The lever of a 0.1 mg balance needs a pivot without friction or play. It hangs from the cell's frame on two of these parts, 34 mm apart, so we need 40,000 a year.

Frame and lever each offer a flat, front-facing seat, both in one plane, with M3 threads one above the other and 9 mm apart. The upper one is the frame's. The pivot line must lie midway between the threads and 0.4 mm in front of the seats. The frame's seat ends 0.5 mm above that line and the lever's 1.5 mm below it. The screws have 7 mm washers.

The lever tilts by 0.004 rad either way, up to its stops. The two parts together carry at most 7 N, downward. They work under a cover at 10 to 30 °C, and the reading must not drift because of them.

Anything that rubs would spoil a 0.1 mg step, so the pivot is a strip that bends. It is blanked from 0.8 mm beryllium copper and ground from both faces to 0.08 mm over 1 mm, midway between the screws. Grinding both faces leaves the hinge in the middle of the strip, which puts the pivot line 0.4 mm in front of the seats.

Each part carries 3.5 N through a hinge 5 mm wide: 3.5 / (5 x 0.08) = 9 MPa. Tilting by 0.004 rad adds 0.04 x 0.004 x 131,000 = 21 MPa. Both are small for hardened strip.

The ends keep the full 0.8 mm and are 8 mm wide, so the washers clamp something stiff. The washers stop 0.5 mm short of the thin part and cannot pinch it. The waist is 2 mm long with 0.5 mm corner radii, which end where the hinge begins, so the hinge has the same width all along.

The model, in build123d:

```python
"""Pivot flexure, drawn lying flat: the face at z = 0 goes against the seats, and y points up in the balance."""

from build123d import *

SIDES = (-1, 1)
CELL_W = 64
FLEX_T, HINGE_T, HINGE_L = 0.8, 0.08, 1  # stiff strip, ground thin at the hinge
PIVOT_PITCH = 9
PIVOT_W = 5


def quartered(corner):
    return [(s * x, t * y) for s, t, way in ((1, 1, 1), (-1, 1, -1), (-1, -1, 1), (1, -1, -1)) for x, y in corner[::way]]


FLEX_R = 0.5


def flexure_plan(pitch, waist):
    return quartered([(waist / 2, pitch / 2 - 3.5), (4, pitch / 2 - 3.5), (4, pitch / 2 + 3.5)]), [(0, s * pitch / 2) for s in SIDES]


def flexure(outline, screws, hinges):
    with BuildPart() as part:
        with BuildSketch() as flat:
            Polygon(*outline, align=None)
            fillet(flat.vertices(), FLEX_R)
            with Locations(*screws):
                Circle(1.6, mode=Mode.SUBTRACT)
        extrude(amount=FLEX_T)
        with Locations(*[(0, y, z) for y in hinges for z in (0, FLEX_T)]):
            Box(CELL_W, HINGE_L, FLEX_T - HINGE_T, mode=Mode.SUBTRACT)
    return part.part


result = flexure(*flexure_plan(PIVOT_PITCH, PIVOT_W), [0])
```
